Job: hold a tilt motor's shaft still in a camera's right arm, so that the motor turns the head round it. One per camera, 60,000 a year.

Distances run along the tilt axis from the head's middle, in mm. The shaft is 5 across, with flats 2.8 to 3.0 apart from 21 to its tip at 27. The head's ABS side wall lies from 26.7 to 28.5 and turns round your part in an 11.3 bore. A sector cut in that wall, out to radius 13.3, lets a 3.3 wide stop swing 90°. The arm's skin runs from 29.4 to 30.8. It has a 13.2 hole, countersunk at 45° from 29.9 outward, with a slot 3.5 wide out to radius 13.4. You enter from the arm's side, and ribs stand just behind 30.9.

The motor gives up to 25 mN m, also at the stop. The shaft centres this side of the head.

One small piece has to grip the shaft, lock in the arm and stop the head. Acetal suits all three: it runs on ABS with little friction and stands a press fit. It is moulded along its axis, so the journal has no parting line.

The flats enter a slot 3.1 mm wide and meet four crush ribs, 2.76 mm from tip to tip. These are tight on the thinnest flats and still yield to the thickest.

The journal is 10.9 mm in the 11.3 mm bore. The shaft centres this side, and a closer journal would fight it.

A key 3.3 mm wide runs out to radius 13. In the head's sector it is the stop, and in the arm's slot it widens to 3.58 mm and is pressed in. The round seat is 0.08 mm tight as well, and the countersunk rim sets the depth. A shoulder leaves the head 0.25 mm of side play.

The model, in CadQuery:

```python
"""Shaft socket. Pressed on the tilt motor's shaft, it holds that still in the right arm"""

import math
import cadquery as cq

WALL = 1.8  # base cup and head shells
DRAFT = 0.6  # bosses, ribs and bores
FIT = 0.2  # across a moulded piece that is located in another
CLOSE_FIT = 0.06  # across a dowel, a stepper's shaft, and the tilt motor's collar
PRESS = 0.08  # a light press: across a pivot's seat and key
SHAFT_D, SHAFT_L, FLATS, FLATS_L = 5, 10, 3, 6
SHAFT_END_PLAY = 0.8  # between a socket and the flats' shoulder
CRUSH_GAP, CRUSH_PITCH, CRUSH_L = 2.76, 3, 3.8  # a socket's crush ribs, for flats of 2.8 to 3: tip to tip, side by side, and their length
HUB_D = 8.4
U_FLOOR_Z, U_HALF, U_CROWN_R, U_CORNER_R, U_DRAFT = 43.2, 29, 54, 17, 0.55  # the U between the camera's arms, seen from the front: its floor's height, half width, radii of crown and corner, and draft
LINER_T = 1.4  # the liner is the arms' skin along the U
PIVOT_Z = 103
PIVOT_SEAT_D = 13.2
PIVOT_BORE_D = 8
SOCKET_JOURNAL_D = 10.9  # the motor's shaft centres the driven side
SIDE_PLAY = 0.25  # between the head and each pivot's shoulder
PIVOT_SINK = 0.8  # countersunk rim, flush with the liner's back
STOP_KEY_R, STOP_KEY_W = 13, 3.3  # the key's reach from the axis, and its width
TILT_MOTOR_X = 17
WAIST = (28.5, 48, -58.8, 52, 18.7, 15.6)  # the head's outline where its shells meet: half width, top, bottom, crown radius, upper and lower corner radius


def tan(degrees):
    return math.tan(math.radians(degrees))


def polar(r, degrees):
    return r * math.cos(math.radians(degrees)), r * math.sin(math.radians(degrees))


def peg(d, root, tip, draft=DRAFT):
    """A boss or a core pin along z: d across at its tip, and wider by the draft toward its root."""
    high = abs(tip - root)
    return cq.Workplane(obj=cq.Solid.makeCone(d / 2 + high * tan(draft), d / 2, high, cq.Vector(0, 0, root), cq.Vector(0, 0, tip - root)))


def shaft_socket(mouth, end):
    """The seat for the stepper's shaft: past a lead-in it guides the flats onto four ramped crush ribs, which grip them"""
    r = 0.5
    flats = cq.Workplane("XY", origin=(0, 0, mouth)).rect(2 * SHAFT_D, FLATS + FIT / 2).extrude(end - mouth)
    ribs = cq.Workplane("XY", origin=(0, 0, end - CRUSH_L)).rarray(CRUSH_PITCH, CRUSH_GAP + 2 * r, 2, 2)
    return (
        cq.Workplane("XY", origin=(0, 0, mouth))
        .circle((SHAFT_D + CLOSE_FIT) / 2)
        .extrude(end - mouth)
        .intersect(flats)
        .cut(ribs.polygon(4, 2 * r).extrude(CRUSH_L))
        .cut(ribs.polygon(4, 2 * r).extrude(-1, taper=10))
        .union(peg(FLATS - 0.4, mouth, mouth + 1.5, draft=45))
    )


def u_half(z, out=0):
    """The U's half width at a height on its drafted side, out from its face."""
    joint = math.degrees(math.asin((U_HALF - U_CORNER_R) / (U_CROWN_R - U_CORNER_R)))
    cx, drop = polar(U_CROWN_R - U_CORNER_R, joint - 90)
    x, rise = polar(U_CORNER_R + out, -U_DRAFT)
    start = U_FLOOR_Z + U_CROWN_R + drop + rise
    return cx + x + (z - start) * tan(U_DRAFT)


PIVOT_OUT_X = u_half(PIVOT_Z - STOP_KEY_R, LINER_T)
PIVOT_IN_X, JOURNAL_END_X = WAIST[0] + SIDE_PLAY, WAIST[0] - WALL - 0.6


def pivot_body(journal, nose):
    """The socket's outer form: countersunk rim, shoulder, journal, a nose that leads in, the key that stops the tilt, and a seat that is pressed into the liner"""
    seat, r, tight = (PIVOT_SEAT_D + PRESS) / 2, journal / 2, PIVOT_IN_X + 0.6
    key = (
        cq.Workplane("XY", origin=(STOP_KEY_R / 2, 0, JOURNAL_END_X))
        .slot2D(STOP_KEY_R, STOP_KEY_W)
        .workplane(offset=PIVOT_IN_X - JOURNAL_END_X)
        .slot2D(STOP_KEY_R, STOP_KEY_W)
        .workplane(offset=tight - PIVOT_IN_X)
        .slot2D(STOP_KEY_R, STOP_KEY_W + FIT + PRESS)
        .workplane(offset=PIVOT_OUT_X - tight)
        .slot2D(STOP_KEY_R, STOP_KEY_W + FIT + PRESS)
        .loft(ruled=True)
    )
    outline = [(0, PIVOT_OUT_X), (0, nose[-1][1]), *nose[::-1], (r - 0.03, JOURNAL_END_X), (r, PIVOT_IN_X), (seat - FIT, PIVOT_IN_X), (seat, tight),
               (seat, PIVOT_OUT_X - PIVOT_SINK), (seat + PIVOT_SINK - 0.3, PIVOT_OUT_X - 0.3), (seat + PIVOT_SINK - 0.3, PIVOT_OUT_X)]
    return cq.Workplane("XZ").polyline(outline).close().revolve(360, (0, 0, 0), (0, 1, 0)).union(key)


mouth, step = TILT_MOTOR_X + SHAFT_L - FLATS_L + SHAFT_END_PLAY, WAIST[0] - WALL - 1.7

result = (
    pivot_body(SOCKET_JOURNAL_D, [(HUB_D / 2, step), (HUB_D / 2 - 0.05, mouth + 0.4), (HUB_D / 2 - 0.45, mouth)])
    .cut(shaft_socket(mouth, mouth + FLATS_L))
    .cut(peg(PIVOT_BORE_D, PIVOT_OUT_X, mouth + FLATS_L))
)
```
